Between the scanner slot of a driverless truck and the cabinet's panels, a strip of the outside must be closed to hide the scanners' bodies. The cabinet's outline is 1,020 wide and 345 deep, with corner radii of 70 in front and 28 behind, and the closure must lie flush with it. It starts at the underside of a steel deck plate, 195 mm above the floor, whose rim will be cut to fit inside it; the panels start at 287. At the back a chassis plate fills the middle, 250 mm to either side of the centre. At the rear corners the scanners' bodies come within 4 mm of the outline. It meets only knocks from feet and pallets, indoors, and 100 are needed a year.

The room at the rear corners sets the thickness. Sheet of 1.9 mm leaves the scanners 2.1 mm; the next gauge we stock, 3.04, would leave barely 1.

One strip of S235 runs the whole way round, from one side of the chassis plate to the other, so no joint shows in front or at the sides. It is laser cut flat and its four corners are rolled to the cabinet's radii. It is 91 mm high, which leaves a 1 mm gap under the panels, and each end stops 0.5 mm short of the chassis plate. The lower edge is level with the deck's underside, so the strip can be stitched to the deck's rim from inside, with no screws on show. At over 2 m long it cannot be tumbled, so its edges are broken 0.3 mm by hand.

The part in CadQuery (millimetres):

```python
"""Band. Hides the scanners' bodies, between the slot and the panels."""

import cadquery as cq

SKIN = 1.9
SHEET = 3.04
EDGE_BREAK = 0.3  # cut edges are broken by hand
HALF_WIDTH, DEPTH, FRONT_RADIUS = 510, 345, 70
REAR_RADIUS = 28
SLOT_TOP = 195
PANEL_BOTTOM = 287
GAP = 1
TOWER_HALF = 250

HEIGHT = PANEL_BOTTOM - GAP - SLOT_TOP


def outline(inset=0.0):
    """A block that fills the cabinet's outline, with its corners rounded."""
    return (
        cq.Workplane("XY", origin=(0, DEPTH / 2, SLOT_TOP))
        .box(2 * (HALF_WIDTH - inset), DEPTH - 2 * inset, HEIGHT, centered=(True, True, False))
        .edges("|Z and <Y")
        .fillet(FRONT_RADIUS - inset)
        .edges("|Z and >Y")
        .fillet(REAR_RADIUS - inset)
    )


def deburred(sheet, edge_break):
    """The strip with its outline broken on both faces."""
    long_edges = sheet.edges("not |Z").filter(lambda e: e.Length() > 2 * SHEET)
    end_edges = sheet.edges("|Z").filter(lambda e: abs(e.Center().x) < end + GAP)
    return long_edges.add(end_edges).chamfer(edge_break)


end = TOWER_HALF + GAP / 2
opening = cq.Workplane("XY", origin=(0, DEPTH, SLOT_TOP)).box(
    2 * end, DEPTH, HEIGHT, centered=(True, True, False)
)
band = outline().cut(outline(SKIN)).cut(opening)

result = deburred(band, EDGE_BREAK)
```
